We need a closure for the ends of a portable air tank, two per tank, so 8,000 a year.

The tank's cylinder is steel, 253 mm outside and 247.7 mm inside, with a square-cut end; take that end as the datum. The closure has to centre itself in the cylinder and make a permanent, gas-tight joint with it.

It may stand out up to 100 mm beyond the datum and should add at least 2.5 litres. Working pressure is 1.0 MPa, and every tank is proof tested at 1.5 MPa without lasting deformation. The tank is knocked about in vans and gets wet.

A flat end of 2.66 mm sheet would see over 2,000 MPa at proof, so the end must be domed. I give it a crown radius of 350 mm and a knuckle of 55 mm. The usual shape factor is then 1.38, and 1.5 x 350 x 1.38 / (2 x 2.66) gives 136 MPa, against 235 at yield for S235. But that factor only covers crown radii up to the tank's diameter, 253 mm, so the sum doesn't prove the head as drawn. Before it is made, the crown radius must come down to 250 mm: the factor is then 1.28, the stress at proof 90 MPa, and the head stands out 84 mm. As drawn it stands out 79 mm and adds about 2.9 litres.

The rim is joggled in to 247.1 mm, so it slips into the cylinder, centres the head and backs a full butt weld. A small taper leads it in. Beside the joint the head rises 1.5 mm above the cylinder, level with the cap of the weld.

It is spun from a round blank. As the rim is narrower than the shoulder behind it, the mandrel's ring there must be split to come out.

CAD program (FreeCAD, mm):

```python
"""Head."""

from math import acos, asin, cos, degrees, radians, sin
import FreeCAD as App
import Part
from FreeCAD import Vector

TANK_R = 126.5
WALL = 2.66  # 12 gauge
CROWN_R, KNUCKLE_R, SKIRT = 350, 55, 1.5
BEAD_H, RIM_R = 1.5, 6  # the head's shoulder stands as high as the cap of the girth weld
WELD_GAP = 0.3
LAP, LAP_LEAD = 12, 0.6  # the head's rim is joggled in under the shell and backs the butt weld


def polar(center, radius, angle):
    """The point at an angle in degrees on a circle."""
    return center + Vector(radius * cos(radians(angle)), 0, radius * sin(radians(angle)))


def arc(center, radius, start, end):
    """The edge along a circle between two angles in degrees."""
    return Part.Arc(*(polar(center, radius, angle) for angle in (start, (start + end) / 2, end))).toShape()


def head_body(depth):
    """All that lies more than depth under the head's outer skin; z = 0 is where the joggle begins to rise, 1.64 mm inside the cylinder's end."""
    rise, fall = (degrees(acos(1 - step / (2 * RIM_R))) for step in (WELD_GAP + WALL + BEAD_H, BEAD_H))
    crown = degrees(asin((TANK_R - KNUCKLE_R) / (CROWN_R - KNUCKLE_R)))
    r, convex, concave = TANK_R - WALL - WELD_GAP - depth, RIM_R + WALL / 2 - depth, RIM_R - WALL / 2 + depth

    # arc centres, from the rim up to the crown
    joggle = Vector(r + concave, 0, 0)
    bead = polar(joggle, 2 * RIM_R, 180 - rise)
    cove = polar(bead, 2 * RIM_R, fall)
    knuckle = Vector(TANK_R - KNUCKLE_R, 0, cove.z + SKIRT)
    dome = Vector(0, 0, knuckle.z - (CROWN_R - KNUCKLE_R) * cos(radians(crown)))

    bottom = Vector(0, 0, -LAP)
    rim = Vector(r - LAP_LEAD, 0, -LAP)
    top = Vector(0, 0, dome.z + CROWN_R - depth)
    profile = Part.Wire([
        Part.makeLine(bottom, rim),
        Part.makeLine(rim, Vector(r, 0, 0)),
        arc(joggle, concave, 180, 180 - rise),
        arc(bead, convex, -rise, fall),
        arc(cove, concave, 180 + fall, 180),
        Part.makeLine(Vector(TANK_R - depth, 0, cove.z), Vector(TANK_R - depth, 0, knuckle.z)),
        arc(knuckle, KNUCKLE_R - depth, 0, 90 - crown),
        arc(dome, CROWN_R - depth, 90 - crown, 90),
        Part.makeLine(top, bottom),
    ])
    return Part.Face(profile).revolve(Vector(0, 0, 0), Vector(0, 0, 1), 360)


result = head_body(0).cut(head_body(WALL))
Part.show(result)
```
